- Joins the spring foot of an artificial leg to the shin tube's receiver, and lets the fitter tilt the foot 7 degrees each way.
- Datum: centre of the alignment dome, z up, x to the heel.
- Above: a receiver that seats on a dome of radius 24. Its rim has radius 18.6 and stands at z 16.5. Four M8 screws grip a four-sided pyramid, 12 across at z 21 and 18 across at z 33, with faces undercut 14 degrees.
- Behind: an upright carbon leaf, 48 wide, front face at x 16, top end at z 10, with two 9 mm holes at z -3 and -25.
- Load: 1,226 N upward on the forefoot, 146 mm ahead of the datum, at every hard step.
- Sweat and damp: it stands in the open, just above the foot shell's collar.
- 200 a year.

The toe load has an arm of 162 mm to the leaf's face, so the joint sees 199 N·m. It tries to open at the top, which puts about 4.6 kN on the upper bolt. With that, and screws biting into a neck only 13.8 mm across, root radius included, I choose 42CrMo4, turned and milled in one piece, then hardened and coated with zinc flake, about 10 µm thick. Blackened steel soon rusts in sweat, even when oiled; zinc flake still protects the steel where the screws bite through it. Both threads are plugged during coating, since the coat could bind the bolts, and thread locker seals them at assembly. The pyramid's root has a radius of 3.2 mm to spread the bending.

Two M8 threads, 12 mm deep, take the leaf's bolts. Below the dome, most of the round is milled away to a T: a 4.5 mm flange against the leaf and a 13 mm web, which leaves 2.5 mm beside each thread. The web tapers downward, where the moment fades. A lip at z 10 locates the leaf's top end. The shoulder stops at z 12. At 7 degrees of tilt the receiver's rim comes down to 14.1, so it stays clear.

CAD program (build123d, mm):

```python
"""Foot adapter."""

import math
from typing import NamedTuple
from build123d import *

FRONT = (-1, 0, 0)
SIDES = (-1, 1)
PITCH = {2: 0.4, 2.5: 0.45, 3: 0.5, 4: 0.7, 5: 0.8, 6: 1, 8: 1.25, 10: 1.5}  # ISO metric coarse
CONE_LEAN = 30  # of a "cone" lead-in, from the bore's axis; this part has none
CONE_RUN = 1 / math.tan(math.radians(CONE_LEAN))


def step(point, angle, along, across=0):
    """A place in the side view, so far along a direction and so far to the left of it."""
    c, s = math.cos(math.radians(angle)), math.sin(math.radians(angle))
    return point[0] + along * c - across * s, point[1] + along * s + across * c


class Bore(NamedTuple):
    """A hole: drilled, reamed, tapped, flat-bottomed ("flat") or flat-bottomed and finish-bored ("bored"); or only a lead-in ("sink" or "cone")."""
    kind: str
    at: tuple
    way: tuple
    d: float
    depth: float
    lead: float = 0  # width of the lead-in: 45 degrees, or CONE_LEAN on a cone
    fine: float = 0  # pitch of a fine thread
    drilled: float = 0  # depth of the pilot, where it isn't the usual one

    @property
    def pitch(self):
        return self.fine or PITCH[self.d]

    @property
    def pilot(self):
        """Diameter and depth of the drill."""
        if self.kind == "tap":
            return round(math.ceil((self.d - self.pitch) * 10 - 0.01) / 10, 1), self.drilled or self.depth + 2 * self.pitch
        if self.kind == "ream":
            return round(self.d - 0.2, 1), self.drilled or self.depth + 0.6
        return self.d - 0.4 * (self.kind == "bored"), self.depth

    def solid(self):
        r, (d, deep) = self.d / 2, self.pilot
        wall = [(r + self.lead, 0), (r, -self.lead * (CONE_RUN if self.kind == "cone" else 1))] if self.lead else [(r, 0)]
        wall += [(r, -self.depth)] + [(d / 2, -self.depth), (d / 2, -deep)] * (deep > self.depth)
        tip = 0 if self.kind in ("flat", "bored", "sink", "cone") else d / 2 / math.tan(math.radians(59))
        face = Plane.XZ * Face(Wire.make_polygon([(0, 0), *wall, (0, -deep - tip)]))
        return Plane(self.at, z_dir=-Vector(self.way)) * Solid.revolve(face, 360, Axis.Z)


ANKLE_Z = 150  # height of the dome's centre above the floor; BLADE_TOP is measured from there too
LEAD = 0.4
DOME_R, DOME_BASE_R, DOME_FOOT = 24, 19.5, 12
NECK_Z, PYRAMID_TOP, NECK_HALF, UNDERCUT, PYRAMID_R, ROOT_R = 21, 33, 6, 14, 10.5, 3.2
QUARTERS = (0, 90, 180, 270)
BLADE_X = 16
BLADE_TOP = 160
ADAPTER_R, ADAPTER_END, ADAPTER_WEB, ADAPTER_FLANGE, BLADE_BOLTS = 21.8, -42, 13, 4.5, (-3, -25)
ADAPTER_SIDE = [(-22, DOME_FOOT), (-22, 3, 3), (-11, 0, 8), (-3, ADAPTER_END, 6), (BLADE_X, ADAPTER_END, 2), (BLADE_X, BLADE_TOP - ANKLE_Z), (22, BLADE_TOP - ANKLE_Z), (22, DOME_FOOT)]
ADAPTER_HOLLOW = [(-30, -50), (BLADE_X - ADAPTER_FLANGE, -50), (BLADE_X - ADAPTER_FLANGE, 4, 6.5), (-30, 4)]  # on each side of the web
ADAPTER_HOLES = [Bore("tap", (BLADE_X, 0, z), FRONT, 8, 12, LEAD) for z in BLADE_BOLTS]  # plugged while the zinc flake goes on


def outline(corners):
    """A face through corners (u, v) or (u, v, radius)."""
    points, edges, ends = [Vector(c[:2]) for c in corners], [], []
    for k, corner in enumerate(corners):
        p, r = points[k], corner[2] if len(corner) > 2 else 0
        back, on = (points[k - 1] - p).normalized(), (points[(k + 1) % len(points)] - p).normalized()
        half = math.radians(back.get_angle(on)) / 2
        ends.append((p + back * (r / math.tan(half)), p + on * (r / math.tan(half))))
        if r:
            edges.append(Edge.make_three_point_arc(ends[-1][0], p + (back + on).normalized() * (r / math.sin(half) - r), ends[-1][1]))
    edges += [Edge.make_line(ends[k - 1][1], ends[k][0]) for k in range(len(ends))]
    face = Face(Wire(edges))
    return face if face.normal_at().Z > 0 else -face


def side(face):
    """An outline drawn in the side view, or a half section about the z axis."""
    return Plane.XZ * face


def holes(*tables):
    return [hole.solid() for table in tables for hole in table]


def dome_and_pyramid():
    undercut = outline([step((NECK_HALF, NECK_Z), 90 - UNDERCUT, 15), (NECK_HALF, NECK_Z, ROOT_R), (20, NECK_Z), (20, PYRAMID_TOP + 5)])
    with BuildPart() as boss:
        Sphere(DOME_R)
        with Locations((0, 0, (DOME_FOOT + NECK_Z) / 2)):
            Cylinder(DOME_BASE_R, NECK_Z - DOME_FOOT, mode=Mode.INTERSECT)
        revolve(side(outline([(0, NECK_Z), (PYRAMID_R + 0.8, NECK_Z), (PYRAMID_R, NECK_Z + 0.8), (PYRAMID_R, PYRAMID_TOP), (0, PYRAMID_TOP)])))
        for angle in QUARTERS:
            extrude(Rot(0, 0, angle) * side(undercut), amount=20, both=True, mode=Mode.SUBTRACT)
    return boss.part


with BuildPart() as adapter:
    extrude(side(outline(ADAPTER_SIDE)), amount=ADAPTER_R + 1, both=True)
    Cylinder(ADAPTER_R, 120, mode=Mode.INTERSECT)
    for s in SIDES:
        extrude(Pos(0, s * ADAPTER_WEB / 2) * side(outline(ADAPTER_HOLLOW)), amount=ADAPTER_R, dir=(0, s, 0), mode=Mode.SUBTRACT)
    add(dome_and_pyramid())
    add(holes(ADAPTER_HOLES), mode=Mode.SUBTRACT)

result = adapter.part
```
